- The spindle of a robot joint's motor. It carries the magnet rotor and drives the gear's cam.
- Datum: the face against which the cam is screwed; distances run back from it.
- Cam: centred on a 17 mm journal over the first 1.5 mm, with three M2 screws on a 13 mm circle that reach 4.3 mm in.
- Front bearing 17 × 23 × 4 at 2.9 to 6.9 mm. Rear bearing 15 × 21 × 4 at 22.2 to 26.2 mm.
- Magnet rotor: 26 mm bore, 33.8 mm outside, 12 mm long, from 7.7 mm. The stator round it is bored 35 mm.
- Encoder magnet: 13 mm bore, 2.5 mm long, from 26.9 mm.
- A slow-turning 7 mm output shaft runs inside, ending 17.4 mm back. A 7 × 11 × 2 mm lip seal must keep gear grease from getting past it.
- Slip ring: its 8 mm case stands still in the bore from 17.9 mm on, and runs out through the hub's open back.
- Up to 0.37 Nm and 820 rpm. Bearing seats must run true within 0.02 mm.
- 600 a year.

Everything that spins in the joint is stacked on this hub, so its diameters step down from the magnet rotor toward both ends and each part slides on from its own side.

- 7075-T6 bar, turned. It is light, and strong enough for M2 threads in a thin wall.
- The rotor's seat is 25.97 mm across. The rotor comes on from the front against a collar 28.4 mm across and 1 mm thick, which sets its place along the axis while the adhesive cures.
- The bearing seats are 17.012 and 15.012 mm, a light press for the inner rings. Shoulders stop the front bearing at 6.9 mm and the rear one at 22.2 mm.
- The front bore is 9 mm, 1 mm clear of the shaft all round. From the back it opens to 11 mm, up to a step 12.9 mm from the datum where the lip seal stops, still over the shaft.
- On the 13 mm circle the M2 threads lie midway in the wall, with 1 mm on each side.
- A 12.97 mm tail carries the encoder magnet.

CAD program (FreeCAD, mm):

```python
"""Large rotor hub. The datum, the face for the cam, is at z = -3.1; distances back from it run toward -z."""

import math

import FreeCAD as App
import Part
from FreeCAD import Vector

MOTOR = (50, 35, 33.8, 26, 4, 18, 20)  # stator outside, stator bore, rotor outside, rotor bore, end winding, slots, poles
LEAD_IN = 0.3
SLIDE_FIT = 0.03
PRESS = 0.012
CAM_Z, CAM_PCD, CAM_SCREWS, HUB_FRONT, HUB_BORE = (-4.6, 0.6), 13, 3, -3.1, 9
FRONT_BEARING, FRONT_BEARING_Z = (17, 23, 4), -10  # 6703
REAR_BEARING = (15, 21, 4)
REAR_BEARING_Z = -29.3
STACK_L, STACK_Z, MAGNET_OVER = 8, -20.8, 2
ROTOR_RING = (17, 13, 2.5)
ROTOR_RING_GAP = 0.7
SHAFT_SEAL, SHAFT_SEAL_Z = (7, 11, 2), -18  # in the rotor hub
TINY_SCREW = 2


def tan(a):
    return math.tan(math.radians(a))


PITCH = {2: 0.4, 2.5: 0.45, 3: 0.5, 4: 0.7, 5: 0.8, 8: 1.25, 12: 1.75}
TAP_DRILL = {2: 1.6, 2.5: 2.05, 3: 2.5, 4: 3.3, 5: 4.2, 8: 6.8, 12: 10.2}


def chamfered(profile):
    """The corners (radius, z) of a turned profile; a third number is the chamfer at that corner."""
    corners = []
    for k, (r, z, *chamfer_size) in enumerate(profile):
        if not chamfer_size:
            corners.append((r, z))
            continue
        for other in (profile[k - 1], profile[(k + 1) % len(profile)]):
            part = chamfer_size[0] / math.dist((r, z), other[:2])
            corners.append((r + (other[0] - r) * part, z + (other[1] - z) * part))
    return corners


def turned(profile):
    points = [Vector(r, 0, z) for r, z in chamfered(profile)]
    section = Part.Face(Part.makePolygon(points + points[:1]))
    return section.revolve(Vector(0, 0, 0), Vector(0, 0, 1), 360)


def tap_depths(thread, reach):
    """Depth of the full thread and of the drilled hole, for a screw that reaches so far in."""
    tapped_to = round(reach + 1.5 * PITCH[thread] + 0.05, 1)
    return tapped_to, round(tapped_to + 1.5 * PITCH[thread] + 0.1, 1)


def tapped(thread, reach):
    (tapped_to, drilled_to), core = tap_depths(thread, reach), TAP_DRILL[thread] / 2
    return turned([(0, 0), (thread / 2, 0), (thread / 2, -tapped_to), (core, -tapped_to), (core, -drilled_to), (0, -drilled_to - core / tan(59))])


def bolt_circle(shape, pcd, count, first=0, z=0):
    placed = shape.translated(Vector(pcd / 2, 0, z))
    return [placed.rotated(Vector(0, 0, 0), Vector(0, 0, 1), first + 360 * k / count) for k in range(count)]


CAM_SCREW_L = 8
MAGNET_Z = (STACK_Z - MAGNET_OVER, STACK_Z + STACK_L + MAGNET_OVER)
ROTOR_RING_Z = REAR_BEARING_Z - ROTOR_RING_GAP - ROTOR_RING[2]
HUB_BACK = ROTOR_RING_Z + 0.5


def rotor_hub_profile():
    front, rear, seat, shoulder = (FRONT_BEARING[0] + PRESS) / 2, (REAR_BEARING[0] + PRESS) / 2, (MOTOR[3] - SLIDE_FIT) / 2, REAR_BEARING_Z + REAR_BEARING[2]
    tail = (ROTOR_RING[1] - SLIDE_FIT) / 2
    # the rotor goes on from the front, against a collar
    middle = [(rear + 1, shoulder), (rear + 1, MAGNET_Z[0] - 1), (seat + 1.2, MAGNET_Z[0] - 1), (seat + 1.2, MAGNET_Z[0]), (seat, MAGNET_Z[0]), (seat, MAGNET_Z[1], LEAD_IN)]
    ring_seat, seal_seat = ROTOR_RING_Z + ROTOR_RING[2], SHAFT_SEAL_Z + SHAFT_SEAL[2]
    return [(HUB_BORE / 2, seal_seat), (SHAFT_SEAL[1] / 2, seal_seat), (SHAFT_SEAL[1] / 2, HUB_BACK, LEAD_IN),
            (tail, HUB_BACK, LEAD_IN), (tail, ring_seat), (rear, ring_seat, LEAD_IN), (rear, shoulder), *middle,
            (front + 1, MAGNET_Z[1]), (front + 1, FRONT_BEARING_Z), (front, FRONT_BEARING_Z), (front, HUB_FRONT, LEAD_IN), (HUB_BORE / 2, HUB_FRONT)]


CAM_REACH = CAM_SCREW_L - (CAM_Z[1] - HUB_FRONT)


def make_rotor_hub():
    hub = turned(rotor_hub_profile())
    return hub.cut(bolt_circle(tapped(TINY_SCREW, CAM_REACH), CAM_PCD, CAM_SCREWS, 0, HUB_FRONT))


result = make_rotor_hub()
Part.show(result)
```
